Two loose jaws in a hand riveter must be pressed down into their cone and kept apart at the back, so that a new mandrel can enter; the piece that does this is needed 100,000 times a year. With heights from the lower face of the jaws' housing, the jaws' back faces form a shallow V, sloping 30° from square and lowest on the axis at 8 mm, and the housing is a cone of 13° a side that is 9.7 mm wide there and widens to an 11 mm bore from 10.8 mm up. A coil spring with an inside of 6.8 mm and an outside of 8.4 mm pushes from above with 10 to 17 N, its lower end at 17 mm, and broken mandrels of up to 2.95 mm have to fall through the middle.

The load is only a spring's, and every face can be seen from one end or the other, so I press this piece from steel powder and sinter it.

Its lower end is a wedge with two 30° faces that match the V of the jaws, so the spring's push both seats the jaws and parts their backs. This end is 7.5 mm across, since it reaches into the cone where that is only 9.7 mm wide. The 10.7 mm collar that guides it starts 5.5 mm higher, at 13.5 mm, safely in the straight bore, with 0.15 mm a side.

The collar is 3.5 mm thick, and the spring stands on its top face at 17 mm. A 6.5 mm stem, 6 mm long, keeps the coil centred. The 3.5 mm hole passes the thickest mandrel with 0.55 mm to spare and leaves the stem a 1.5 mm wall.

The part in CadQuery (millimetres):

```python
"""Pusher."""

from math import radians, tan
import cadquery as cq

WEDGE = 30
PUSHER_D, PUSHER_L, COLLAR_T, WEDGE_D, STEM_D, STEM_L, PUSHER_BORE = 10.7, 9, 3.5, 7.5, 6.5, 6, 3.5

# Along z, from the ridge of its wedge
pusher = (
    cq.Workplane("XY", origin=(0, 0, 0.2))
    .circle(WEDGE_D / 2)
    .extrude(PUSHER_L - 0.2)
    .faces(">Z")
    .workplane()
    .circle(PUSHER_D / 2)
    .extrude(-COLLAR_T)
    .faces(">Z")
    .workplane()
    .circle(STEM_D / 2)
    .extrude(STEM_L)
    .faces(">Z")
    .workplane()
    .hole(PUSHER_BORE)
)

height = 2 * (PUSHER_L + STEM_L)
half_width = height / tan(radians(WEDGE))
wedge = (
    cq.Workplane("XZ")
    .polyline([(0, 0), (half_width, height), (-half_width, height)])
    .close()
    .extrude(PUSHER_D, both=True)
)

result = pusher.intersect(wedge)
```
